Small planes on each side of an underwater vehicle hold it down while it runs, because it is trimmed slightly buoyant. Each must give 0.5 N of downward lift at 0.5 m/s. It mounts on a shaft end that reaches 28.5 mm out from the plane's root: 7.94 mm round, milled to a tongue 5 mm thick, with a 2 mm cross hole 16.5 mm from the root. A bush flange lies 0.5 mm inboard of the root and a flat wall 1.5 mm inboard. The plane swings ±25°, and one servo rated 1 N m turns the pair at up to 1 m/s. Water presses at 0.5 bar, and a 50 N knock may hit the tip. Weight high up harms the vehicle's balance. Plan for ten a year.

Lift sets the area. The plane tapers from a 148 mm chord to 94 mm over 66 mm, or 0.008 m². At 0.5 m/s it needs a lift coefficient of 0.5. At 1 m/s a stalled plane takes 4.8 N about 40 mm behind the shaft, so the pair needs 0.4 N m of the servo's 1 N m.

To save weight it is sintered hollow in PA12, with 1.5 mm skins and ribs; a solid block holds the shaft's socket. The widest cell is about 30 mm, so 0.5 bar gives 0.05 × 30² ÷ (2 × 1.5²) = 10 MPa in the skin.

The cells are open at the root and, behind the block, joined near the tip, so powder can be rodded and blown out. A 3 mm deep seat takes a bonded cover afterwards. The socket is keyed to the tongue with 0.2 mm of play. The root flares toward the wall and ends in a 0.8 mm square land, since a feather edge doesn't sinter.

CAD program (CadQuery, mm):

```python
"""Sail plane."""

import math
import cadquery as cq

PLAY = 0.2  # between printed or bonded pieces
STOCK_D = 7.938
BUSH_FLANGE_T = 1
END_PLAY = 0.5
FIN_NOSE_R = 7
SKIN = 1.5
COVER_T = 3
RIB_GAP = 5
SOCKET_BLOCK = 10
PIN_D = 2
SAIL_W = 64
PLANE_SPAN = 66
PLANE_Y = SAIL_W / 2 + BUSH_FLANGE_T + END_PLAY
PLANE_ROOT, PLANE_TIP = (63, -85), (-23, -117)  # leading and trailing edge, ahead of the shaft
PLANE_ROOT_R, PLANE_TIP_R = (7, 3.5), (4, 3)
PLANE_LAND = 0.8  # the flare ends in a square land, since a feather edge doesn't sinter
PLANE_FLARE = [(PLANE_LAND, 2.2), (1.5, 1.5), (4, 0.5), (8, 0)]  # span, swell
CROSS_SHAFT_L, TONGUE_T, PLANE_PIN_Y = 124, 5, 50
PLANE_HOLLOW, PLANE_RIBS = (COVER_T, 64), [(32, 32), (-28, -43), (-46, -67), (-64, -91)]


def foil(z, lead, trail, nose_r, tail_r):
    """A fin's section: a round leading and trailing edge, joined by straight flanks."""
    a, b = lead - nose_r, trail + tail_r
    sin = (nose_r - tail_r) / (a - b)
    cos = math.sqrt(1 - sin**2)
    nose, tail = (a - nose_r * sin, nose_r * cos), (b - tail_r * sin, tail_r * cos)
    return (
        cq.Workplane("XY", origin=(0, 0, z))
        .moveTo(nose[0], -nose[1])
        .threePointArc((lead, 0), nose)
        .lineTo(*tail)
        .threePointArc((trail, 0), (tail[0], -tail[1]))
        .close()
    )


def ruled_loft(sections):
    return cq.Workplane(obj=cq.Solid.makeLoft([section.val() for section in sections], True))


def inside_skin(z):
    lead, trail, nose_r, tail_r = plane_sizes(z)
    return foil(z, lead - 2 * SKIN, trail + SKIN, nose_r - SKIN, tail_r - SKIN)


def cells():
    """The air in the plane. The ribs carry the cover. Behind the block they stop short of the tip: air that is blown into one cell there sweeps the powder out of the next."""
    top = PLANE_HOLLOW[1] - RIB_GAP
    block = cq.Workplane().box(2 * SOCKET_BLOCK, 2 * FIN_NOSE_R, PLANE_SPAN, centered=(True, True, False))
    air = ruled_loft([inside_skin(z) for z in PLANE_HOLLOW]).cut(block)
    for x0, x1 in PLANE_RIBS:
        rib = (
            cq.Workplane("XZ")
            .polyline([(x0, COVER_T), (x0 + SKIN, COVER_T), (x1 + SKIN, top), (x1, top)])
            .close()
            .extrude(FIN_NOSE_R, both=True)
        )
        air = air.cut(rib)
    return air


TONGUE_L = CROSS_SHAFT_L / 2 - PLANE_Y


def plane_sizes(span):
    return [a + (b - a) * span / PLANE_SPAN for a, b in zip(PLANE_ROOT + PLANE_ROOT_R, PLANE_TIP + PLANE_TIP_R)]


def tongue_way(length):
    flats = cq.Workplane().rect(2 * STOCK_D, TONGUE_T + PLAY).extrude(length)
    return cq.Workplane().circle((STOCK_D + PLAY) / 2).extrude(length).intersect(flats)


# z runs out from the root, along the shaft
def station(span, swell):
    lead, trail, nose_r, tail_r = plane_sizes(span)
    return foil(span, lead + swell / 2, trail - swell / 2, nose_r + swell, tail_r + swell)


# a spring pin keeps it on
pin_hole = (
    cq.Workplane("XZ", origin=(0, 0, PLANE_PIN_Y - PLANE_Y))
    .circle(PIN_D / 2)
    .extrude(2 * FIN_NOSE_R, both=True)
)

result = (
    ruled_loft([station(*row) for row in (*PLANE_FLARE, (PLANE_SPAN, 0))])
    .faces(">Z")
    .edges()
    .fillet(2)
    .union(station(*PLANE_FLARE[0]).extrude(-PLANE_LAND))
    .cut(tongue_way(TONGUE_L + 1))  # socket, keyed by the shaft's tongue
    .cut(pin_hole)
    .cut(cells())
    .cut(inside_skin(COVER_T).extrude(-COVER_T))  # seat of the cover
)
```
